The filling mouth of a drone's granule hopper needs a hinged cover that keeps out rain and the evening hose, measured here from the mouth's centre on the hopper's flat top. The mouth's rim is 330 x 248 mm outside with 60 mm corners, 3 mm thick and 15 mm high, and meets a foam tape 10 mm wide and 5 mm thick that should be squeezed by about 30 %. Two bought hinges turn on an axis 159 mm behind and 14 mm up, and their leaves lie on the cover 21 mm up, with screws at 77 and 91 mm each side, 131 mm behind. In front a sprung hook, 24 mm wide, must catch an edge between 182 and 188 mm ahead with its underside 2.7 mm up; hands open it many times a day in full sun, and 20,000 are made a year.

Sun decides the material: ASA keeps its strength and colour outdoors, and it moulds well as a shallow shell. The wall is 2.5 mm.

The top stands 21 mm above the hopper, so its underside is at 18.5 mm. Over a 15 mm rim that leaves 3.5 mm for the 5 mm foam, the 30 % asked for. The lid's own edge rests on the hopper's top and stops it there, so the foam is not crushed.

A tab 100 mm wide runs out to 188 mm in front. The hook takes it in the middle, and fingers lift it beside the hook. It is 2.5 mm thick, which leaves the hook 0.2 mm. Four 2 mm gussets tie it to the sloping front wall.

A flat top of this size would drum and sag, so a ring and eight radial beads stiffen it. Bosses under the top give the hinge screws more thread than the wall alone.

CAD program (FreeCAD, mm):

```python
"""Lid, in the drone's frame: y points ahead and z up from the ground, and the mouth's centre on the hopper's top is at (0, 108, 780)."""

import math
import FreeCAD as App
import Part
from FreeCAD import Vector

SIDES = (1, -1)
HOPPER_TOP = 780
HOPPER_FRONT = 282
MOUTH_Y = 108
LID_WALL, LID_R, LID_TOP, LID_REAR = 2.5, 8, 801, -41
# bearing, rise, point
LID_FACETS = [(0, 90, (0, 0, LID_TOP)), (0, -90, (0, 0, 760)), (180, 10, (0, LID_REAR, HOPPER_TOP)), (0, 35, (0, 266, HOPPER_TOP)),
              (90, 35, (200, 0, HOPPER_TOP)), (143, 35, (162, LID_REAR, HOPPER_TOP)), (42, 35, (200, 206, HOPPER_TOP))]
LID_HINGE_X = 84
LID_HINGE_Y = -51
LID_HINGE_LEAF = (7, 28)
HOOK_ARM = 14
LID_TAB_W, LID_TAB_Y, LID_TAB_RIBS = 100, (263.5, HOPPER_FRONT + HOOK_ARM), (-36, -16, 16, 36)


def slope(angle):
    return math.tan(math.radians(angle))


def polar(radius, angle):
    return radius * math.cos(math.radians(angle)), radius * math.sin(math.radians(angle))


LID_HINGES = [Vector(side * LID_HINGE_X, LID_HINGE_Y, HOPPER_TOP) for side in SIDES]
HINGE_LEAF_SCREWS = [hinge + Vector(s * LID_HINGE_LEAF[0], LID_HINGE_LEAF[1], LID_TOP - HOPPER_TOP + 2) for hinge in LID_HINGES for s in SIDES]


def peg(d, z0, z1, draft, x, y):
    """A round boss or core pin, d across at z0, that narrows toward z1."""
    height = abs(z1 - z0)
    return Part.makeCone(d / 2, d / 2 - height * slope(draft), height, Vector(x, y, z0), Vector(0, 0, z1 - z0))


def outline(width, depth, radius, z):
    """A rectangle about the z axis, with round corners if it has a radius."""
    x, y = width / 2, depth / 2
    if not radius:
        return Part.makePolygon([Vector(-x, -y, z), Vector(x, -y, z), Vector(x, y, z), Vector(-x, y, z), Vector(-x, -y, z)])
    a, b = x - radius, y - radius
    k = polar(radius, 45)[0]
    curves = [
        Part.LineSegment(Vector(-a, -y, z), Vector(a, -y, z)),
        Part.Arc(Vector(a, -y, z), Vector(a + k, -b - k, z), Vector(x, -b, z)),
        Part.LineSegment(Vector(x, -b, z), Vector(x, b, z)),
        Part.Arc(Vector(x, b, z), Vector(a + k, b + k, z), Vector(a, y, z)),
        Part.LineSegment(Vector(a, y, z), Vector(-a, y, z)),
        Part.Arc(Vector(-a, y, z), Vector(-a - k, b + k, z), Vector(-x, b, z)),
        Part.LineSegment(Vector(-x, b, z), Vector(-x, -b, z)),
        Part.Arc(Vector(-x, -b, z), Vector(-a - k, -b - k, z), Vector(-a, -y, z)),
    ]
    return Part.Wire([curve.toShape() for curve in curves])


def pad(width, depth, radius, z0, z1, draft):
    """A block with round corners, of that size at z0, that narrows toward z1."""
    inset = (z1 - z0) * slope(draft)
    top = outline(width - 2 * inset, depth - 2 * inset, radius - inset if radius else 0, z1)
    return Part.makeLoft([outline(width, depth, radius, z0), top], True, True)


def faceted(facets, radius, inset=0):
    """A convex body of flat facets with blended edges; with an inset, the room inside a wall of that thickness."""
    core = Part.makeBox(2000, 2000, 2000, Vector(-1000, -1000, -500))
    for bearing, rise, (x, y, z) in facets:
        level, up = polar(1, rise)
        ahead, across = polar(level, bearing)
        for side in SIDES if bearing % 180 else (1,):
            normal = Vector(side * across, ahead, up)
            core = core.cut(Part.makeCylinder(3000, 3000, Vector(side * x, y, z) - normal * radius, normal))
    return core.Solids[0].makeOffsetShape(radius - inset, 1e-4, inter=True)


def lid_pilots():
    return [peg(2.8, LID_TOP + 1, LID_TOP - 8, 0.6, screw.x, screw.y) for screw in HINGE_LEAF_SCREWS]


lid = faceted(LID_FACETS, LID_R).cut(faceted(LID_FACETS, LID_R, LID_WALL))
lid = lid.common(Part.makeBox(1000, 1000, 100, Vector(-500, -500, HOPPER_TOP)))

root, tip = LID_TAB_Y
mid_wall = faceted(LID_FACETS, LID_R, LID_WALL / 2)
tab = pad(LID_TAB_W, 2 * (tip - root), 12, HOPPER_TOP, HOPPER_TOP + LID_WALL, 5).translated(Vector(0, root, 0))
lid = lid.fuse(tab.cut(mid_wall)).removeSplitter()

points = [(root - 14, HOPPER_TOP), (tip, HOPPER_TOP), (tip - 3, HOPPER_TOP + 4), (root - 14, LID_TOP - 3), (root - 14, HOPPER_TOP)]
gusset = Part.Face(Part.makePolygon([Vector(-LID_TAB_W, y, z) for y, z in points])).extrude(Vector(2 * LID_TAB_W, 0, 0))
gusset = gusset.cut(mid_wall)
ribs = [gusset.common(pad(2, 100, 0, HOPPER_TOP + 1, LID_TOP, 1).translated(Vector(x, root, 0))) for x in LID_TAB_RIBS]
lid = lid.fuse(ribs).removeSplitter()

# stiffening beads
centre = Vector(0, MOUTH_Y, LID_TOP - 1)
ring = Part.makeCone(64, 62.5, 2.5, centre).cut(Part.makeCone(58, 59.5, 2.5, centre))
beads = [pad(length, 5, 0, LID_TOP - 1, LID_TOP + 1.2, 25).translated(Vector(61 + length / 2, MOUTH_Y, 0)).rotated(centre, Vector(0, 0, 1), half + a)
         for half in (0, 180) for a, length in ((0, 98), (35, 105), (90, 50), (145, 105))]
lid = lid.fuse([ring] + beads).removeSplitter()

bosses = [peg(7, LID_TOP - 1.5, LID_TOP - 8, 2, screw.x, screw.y) for screw in HINGE_LEAF_SCREWS]
lid = lid.fuse(bosses).removeSplitter()
lid = lid.cut(lid_pilots())

result = lid
Part.show(result)
```
